This is the visible panel of a tool cabinet's full-width drawer, welded to a drawer box 941 mm wide; 2,000 are needed a year. It sits in a frame opening 965 mm wide, and from the top of the drawer's pull the opening runs from 6 mm above to 112 mm below. The pull slides on from one end: its roof is 1.5 mm thick, and 14 to 16.5 mm ahead of the panel's rear face it grips an edge in a slot 2.1 mm high; a leg behind the panel is dimpled into it 442.5 mm either side of centre, 10 mm down, with 4 mm dimples. Users tug at the pull with up to 250 N when the drawer is locked, and fingers need room behind the pull's face, which is 18 mm ahead of the panel's rear.

I fold a shallow channel from 1.5 mm S235, with both flanges pointing forward. The upper flange is 16 mm deep, so it reaches into the pull's slot, and with its powder coat it is still thin enough for the 2.1 mm. The lower flange matches it, and together they keep the long panel straight.

The face itself stays back, which leaves 15 mm for fingers behind the pull. When someone tugs, the pull's leg bears on the panel's rear, so the force goes into the sheet and not into the dimples. Those only stop the pull from sliding out sideways, through two 4 mm holes.

The panel is 952 mm wide, 6.5 mm clear of the frame at each end, and ends 103 mm below the pull's top. The flanges' front corners are cut off by 2 mm so that they don't scratch. It is laser cut, folded, and powder coated with the drawer.

The part in CadQuery (millimetres):

```python
"""Top front."""

import cadquery as cq

FRONT_T = 1.5  # drawer fronts
FLANGE = 16  # depth of both flanges, from the panel's rear face
WIDTH = 1067
POST = 51
OPENING = WIDTH / 2 - POST
TOP_FRONT = 103
FRONT_GAP = 6.5
NOSE = -212  # y of the panel's rear face, where the drawer box is welded on; z counts from the pull's top
PULL_WALL = 1.5
STAKE_D = 4
STAKE_Z = -10
STAKE_END = 40

half, lip = OPENING - FRONT_GAP, NOSE - FLANGE
height = TOP_FRONT - PULL_WALL

# folded sheet: outer envelope less the space between the returns
inside = (
    cq.Workplane("XY", origin=(0, lip, FRONT_T - TOP_FRONT))
    .box(2 * half, FLANGE - FRONT_T, height - 2 * FRONT_T, centered=(True, False, False))
    .edges("|X and >Y")
    .fillet(FRONT_T)
)
front = (
    cq.Workplane("XY", origin=(0, lip, -TOP_FRONT))
    .box(2 * half, FLANGE, height, centered=(True, False, False))
    .edges("|X and >Y")
    .fillet(2 * FRONT_T)
    .cut(inside)
)
front = front.edges("|Z and <Y").chamfer(2)  # blunt corners

stakes = (
    cq.Workplane("XZ", origin=(0, NOSE, 0))
    .pushPoints([(hand * (OPENING - STAKE_END), STAKE_Z) for hand in (-1, 1)])
    .circle(STAKE_D / 2)
    .extrude(FRONT_T)
)

result = front.cut(stakes)
```
